- Job: turns with a robot's turret and pushes a stop pin at the end of the turning range.
- Datum: the turret's underside and its turning axis.
- Pocket in the underside: 38.2 mm wide, 92 long (radially), 9.5 deep, corners of 8 mm radius, centred 277 from the axis. In its floor, M16 threads at 257 and 297.
- Stop pin: 36 mm across, on a 267 radius; its top is 7 mm below the underside.
- Worst blow: 110 kN, square to the radius, from either side.
- Clear of: a ring of 460 mm diameter round the axis, and a block whose top is 42 mm below the underside.
- Yearly need: 300.

The blow of 110 kN should go into the turret's iron, not into screws. A plain block that fills the pocket's width does that: 38.1 mm bright square bar in C45, sawn to 76 mm. Its ends stay clear of the pocket's round corners. The pocket's wall sees 110 kN / (9.5 x 76) = 152 MPa.

The block is 38.1 high, so it hangs 28.6 mm below the turret. It overlaps the pin by 21.6 mm and passes 13 mm above the block underneath.

The blow lands about 22.5 mm below the middle of the pocket's wall and tries to tip the dog with 2.5 kN m. Two M16 screws hold it down, with about 65 kN each over the 19 mm half width. Counterbores 16.5 deep sink their heads, so nothing hangs lower than the block itself.

CAD program (CadQuery, mm):

```python
"""Waist dog, drawn upside down: z = 0 lies on the pocket's floor, 9.5 above the turret's underside, and z points down. x runs along the radius, from the pocket's middle."""

import cadquery as cq

CLEARANCE = {3: 3.4, 4: 4.5, 5: 5.5, 6: 6.6, 8: 9, 10: 11, 12: 13.5, 16: 17.5, 20: 22}

DOG_SIZE = (76, 38.1, 38.1)
DOG_SCREWS = [(20, 0), (-20, 0)]

result = (
    cq.Workplane("XY")
    .box(*DOG_SIZE, centered=(True, True, False))
    .faces(">Z")
    .workplane(origin=(0, 0, DOG_SIZE[2]))
    .pushPoints(DOG_SCREWS)
    .cboreHole(CLEARANCE[16], 26, 16.5)
)
```
